The lower half of a torch clamp on a welding robot. It stays on the collision sensor when the torch is changed, and it decides where the next torch sits.

Datum is the torch's axis, at the clamp's mid-length. The torch wears an insulating sleeve of 34 mm diameter. The sensor's flat top is 23.5 mm below the axis and has two M4 threads, 9 mm deep, 15 mm ahead and behind, and two holes for 4 mm pins at 23.5 mm ahead and behind. The sleeve has a blind hole, 3 mm deep, over the rear pin hole, and must be kept from turning by it. The upper half comes down with four M4 screws, 42.5 mm apart across and 26 along, and must pinch before the halves meet.

A hit on the nozzle brings about 8 N m. Spatter falls nearby. 300 a year.

A round seat for a 34 mm sleeve is easiest to turn. So the saddle is half of a 6061-T6 ring, 52 mm outside and 56 long, milled flat above and below.

The upper flat lies 0.5 mm below the axis. With as much taken off the other half, a 1 mm gap lets the screws pinch. Their M4 threads run right through beside the bore.

The screws to the sensor go in from the bore. Their heads sink until 2 mm of metal is left under them, so they stay 0.5 mm below the sleeve, and an M4 × 10 gets 8 mm of thread.

Both pin holes are reamed through the 6.5 mm floor. Over their 47 mm spacing 8 N m makes 170 N a pin. The rear pin stands 2.5 mm into the bore and keys the sleeve; the front one ends below it.

The model, in CadQuery:

```python
"""Clamp saddle. z runs ahead along the torch's axis and y points up, away from the sensor; the clamp's mid-length lies at z = 214."""

import cadquery as cq

LEAD_IN = 0.5  # at the corners and mouths of a turned piece
CLEARANCE = {3: 3.4, 4: 4.5, 5: 5.5, 6: 6.6, 8: 9, 10: 11, 12: 14}
COUNTERBORE = {3: 6.5, 4: 8, 5: 10, 6: 11, 8: 15, 10: 18}

CLAMP_X = (186, 242)
CLAMP_D = 52
CLAMP_BORE = 34
CLAMP_GAP = 1
CLAMP_FOOT = 23.5
CLAMP_MIDDLE = sum(CLAMP_X) / 2
SADDLE_FACE = cq.Workplane("XZ", origin=(0, -CLAMP_GAP / 2, CLAMP_MIDDLE))
SADDLE_BOLTS = [(0, 15), (0, -15)]
TORCH_PIN = (4, 14)
SADDLE_PINS = [(0, 23.5), (0, -23.5)]

start, end = CLAMP_X
outer, inner = CLAMP_D / 2, CLAMP_BORE / 2

clamp = (
    cq.Workplane("XZ")
    .polyline([
        (outer - LEAD_IN, start),
        (outer, start + LEAD_IN),
        (outer, end - LEAD_IN),
        (outer - LEAD_IN, end),
        (inner + LEAD_IN, end),
        (inner, end - LEAD_IN),
        (inner, start + LEAD_IN),
        (inner + LEAD_IN, start),
    ])
    .close()
    .revolve(360, (0, 0), (0, 1))
)

block = (
    cq.Workplane("XY")
    .box(2 * CLAMP_D, CLAMP_FOOT - CLAMP_GAP / 2, end - start, centered=(True, False, False))
    .translate((0, -CLAMP_FOOT, start))
)

saddle = (
    clamp.intersect(block)
    # tapped
    .copyWorkplane(SADDLE_FACE)
    .rarray(42.5, 26, 2, 2)
    .circle(4 / 2)
    .cutThruAll()
    .copyWorkplane(SADDLE_FACE)
    .pushPoints(SADDLE_BOLTS)
    .circle(CLEARANCE[4] / 2)
    .cutThruAll()
    .copyWorkplane(SADDLE_FACE)
    .pushPoints(SADDLE_BOLTS)
    .circle(COUNTERBORE[4] / 2)
    .cutBlind(CLAMP_FOOT - CLAMP_GAP / 2 - 2)
    # H7, for dowel pins
    .copyWorkplane(SADDLE_FACE)
    .pushPoints(SADDLE_PINS)
    .circle(TORCH_PIN[0] / 2)
    .cutThruAll()
)

result = saddle
```
